In a walking toy robot a crank rocks each leg about its hip. This piece takes the crank pin's push and passes it to the leg.

Datum: hip axis; y forward, z up, in mm.
- Hip shaft: 4 diameter, at (0, 0).
- Crank: centre 30 from the hip, 20° forward of vertical. Its 4 pin runs on a 5 radius at 50 rpm.
- Leg: one 2.6 screw at (0, -40). Two hip bosses hold the piece from both sides and are made to its thickness.
- Axial room at the crank pin: 2.
- Keep clear of an 8.7 pillar at (11.5, -21) and a 4 shaft at (24, 0).
- Load: 40 N from the pin across the lever at mid-swing if the leg is held, and more near the ends of the swing.
- The same piece serves both legs; 200,000 a year.

The pin moves between 25 and 35 mm from the hip as it turns, so the lever needs a slot along the line to the crank's centre. It is 4.2 mm wide and lets the pin run 0.5 mm past each end of that travel.

With the pin at 35 mm, 40 N bends the lever at the hip by 1.4 N m. There it is about 13 mm wide with a 4.2 mm hole. In 1.2 mm steel the stress is about 43 MPa. The strips beside the slot see about as much. The rest of the strength is kept for the ends of the swing, where the crank's leverage grows.

A flat stamping in DC01 suits this: all holes lie in one plane, and the piece can be turned over for either side. It narrows to about 9.4 mm at the leg screw, and passes the pillar with about 1.5 mm to spare. Tumbling breaks the edges, and zinc protects them.

The model, in build123d:

```python
"""Leg lever. It rocks on the hip shaft.

Drawn flat about the hip axis: x is forward, y is up and z runs through its thickness.
HIP_Z and LEVER_SCREW_Z are heights from the floor.
"""

import math
from build123d import *

CLEAR_D = 2.9
SHAFT_RUN = 4.2
HIP_Z = 140
CRANK_REACH, CRANK_LEAN, CRANK_R = 30, 20, 5
LEVER_SCREW_Z = 100
STRIP_T = 1.2


def polar(r, degrees, about=(0, 0)):
    return about[0] + r * math.cos(math.radians(degrees)), about[1] + r * math.sin(math.radians(degrees))


def corners(points):
    """Each corner of an outline: its place, its radius and the ways to its neighbours."""
    spots = [Vector(p[0], p[1]) for p in points]
    for k, p in enumerate(points):
        yield spots[k], p[2] if len(p) > 2 else 0, (spots[k - 1] - spots[k]).normalized(), (spots[(k + 1) % len(spots)] - spots[k]).normalized()


def outline(points, place):
    """A closed wire through corners (a, b) or (a, b, radius); place puts (a, b) in space."""
    runs = []
    for p, r, back, ahead in corners(points):
        half = math.radians(back.get_angle(ahead)) / 2
        run = [p + back * (r / math.tan(half)), p + (back + ahead).normalized() * (r / math.sin(half) - r), p + ahead * (r / math.tan(half))] if r else [p]
        runs.append([place(v.X, v.Y) for v in run])
    edges = []
    for run, following in zip(runs, runs[1:] + runs[:1]):
        edges += [Edge.make_three_point_arc(*run)] if len(run) > 1 else []
        edges.append(Edge.make_line(run[-1], following[0]))
    return Wire(edges)


LEVER_WAY = 90 - CRANK_LEAN
LEVER_SLOT = [polar(CRANK_REACH + way * (CRANK_R + 0.5), LEVER_WAY) for way in (-1, 1)]
LEVER_HOLES = [((0, 0), SHAFT_RUN), ((0, LEVER_SCREW_Z - HIP_Z), CLEAR_D)]
LEVER = [(-4.5, LEVER_SCREW_Z - HIP_Z - 5, 4), (4.5, LEVER_SCREW_Z - HIP_Z - 5, 4), (6.4, -3, 8), (*polar(5.5, LEVER_WAY - 90, polar(CRANK_REACH + 11.5, LEVER_WAY)), 4), (*polar(5.5, LEVER_WAY + 90, polar(CRANK_REACH + 11.5, LEVER_WAY)), 4), (-6.2, 1, 8)]

with BuildPart() as lever:
    with BuildSketch():
        add(Face(outline(LEVER, Vector)))
        SlotCenterPoint(polar(CRANK_REACH, LEVER_WAY), LEVER_SLOT[1], SHAFT_RUN, mode=Mode.SUBTRACT)
        for at, d in LEVER_HOLES:
            with Locations(at):
                Circle(d / 2, mode=Mode.SUBTRACT)
    extrude(amount=STRIP_T)

result = lever.part
```
